A corner-sweeping brush under a robot is driven by a small gearbox. This part is the gearbox's output: it takes the last gear stage and turns the brush.

Heights are from the case's upper thrust face.

- Bearing: a bore in the acetal case, 7.35 mm wide at height 0, running down 11.9 mm and narrowing by 0.6° a side.
- Above, the lid's thrust face, 4.1 mm across, is at +4.4 mm.
- Input: an acetal pinion, module 0.5, 12 teeth shifted +0.3, 14 mm away, from +0.2 to +4.7 mm. Ratio 3.67.
- Output: the brush hub has a 4.95 mm square socket from -12.5 to -16.5 mm. It is held by a 2.2 mm tapping screw from below and must come off for replacement.
- Torque: 0.18 N·m if the brush jams. Speed: 135 rpm.
- Hair and grit gather at the lower end.
- 100,000 a year.

Gear, journal and drive square are one nylon moulding. The pinion and the case are acetal, so both rubbing pairs are unlike plastics, and at 135 rpm a plain bearing is enough.

The wheel has 44 teeth and is 4 mm wide. It is recessed 2 mm round the hub for an even wall. It sits between the two thrust faces with 0.4 mm of float in all.

The journal is 7.1 mm at the gear and tapers 0.6° a side, the same as the bore. That gives both parts their mould draft and holds the clearance at 0.25 mm all the way down.

Below it a 4.8 mm square enters the hub's socket. Jammed at 0.18 N·m, it sees about 180 / (0.208 × 4.8³) = 8 MPa in shear.

A 3.4 mm hole cores the journal from above and a 1.7 mm screw hole rises from below. They stop 1.2 mm short of each other, so dirt cannot pass up through the shaft.

The model, in CadQuery:

```python
"""Brush shaft, brush end down. The case's upper thrust face, height 0 in the brief, is at z = 21.5."""

from math import acos, cos, degrees, pi, radians, sin, tan
import cadquery as cq

SMALL_PILOT = 1.7
SHIFT = 0.3
BACKLASH = 0.1
GEAR_HUB = 7.6
HUB_Z = 1.8
BRUSH_STAGE = (0.5, 12, 44)  # module, teeth of the pinion, teeth of the wheel
BRUSH_CASE_Z = 19.5


def polar(centre, r, angle):
    return centre[0] + r * cos(radians(angle)), centre[1] + r * sin(radians(angle))


def level(height):
    return cq.Workplane("XY", origin=(0, 0, height))


def gear(plane, module, teeth, shift, thinner=BACKLASH / 2, tip=1.0, root=1.25):
    """Involute teeth, 20 degrees, one of them on +x."""
    pitch = module * teeth / 2
    base, low, high = pitch * cos(radians(20)), pitch + module * (shift - root), pitch + module * (shift + tip)

    def involute(r):
        return tan(acos(min(base / r, 1))) - acos(min(base / r, 1))

    def half(r):
        thickness = module * (pi / 2 + 2 * shift * tan(radians(20))) - thinner
        return degrees(thickness / (2 * pitch) + involute(pitch) - involute(r))

    def at(r, side, n):
        return polar((0, 0), r, 360 * n / teeth + side * half(r))

    middle = (max(low, base) + high) / 2 - 0.15 * module
    outline = plane.moveTo(*at(low, -1, 0))
    for k in range(teeth):
        outline = (
            outline.threePointArc(at(middle, -1, k), at(high, -1, k))
            .lineTo(*at(high, 1, k))
            .threePointArc(at(middle, 1, k), at(low, 1, k))
        )
        if k < teeth - 1:
            outline = outline.lineTo(*at(low, -1, k + 1))
    return outline.close()


BRUSH_GEAR_Z = [BRUSH_CASE_Z + 2.2, BRUSH_CASE_Z + 6.6]

z = BRUSH_GEAR_Z[0]
end = HUB_Z + 3.2

wheel = gear(level(z), BRUSH_STAGE[0], BRUSH_STAGE[2], -SHIFT).extrude(4)
recess = level(z + 4).circle(17.6 / 2).circle(GEAR_HUB / 2).extrude(-2)
boss = level(z).circle(7.1 / 2).extrude(9.2 - z, taper=0.6)
square = (
    level(9.2)
    .placeSketch(cq.Sketch().rect(4.8, 4.8).vertices().fillet(0.5))
    .extrude(end - 9.2, taper=1)
)

# Cored holes, true to size at the start, with draft.
upper_pilot = level(z + 4).circle(3.4 / 2).extrude(13.2 - (z + 4), taper=0.6)
lower_pilot = level(end).circle(SMALL_PILOT / 2).extrude(12 - end, taper=0.6)

result = (
    wheel.cut(recess)
    .union(boss)
    .union(square)
    .cut(upper_pilot)
    .cut(lower_pilot)
)
```
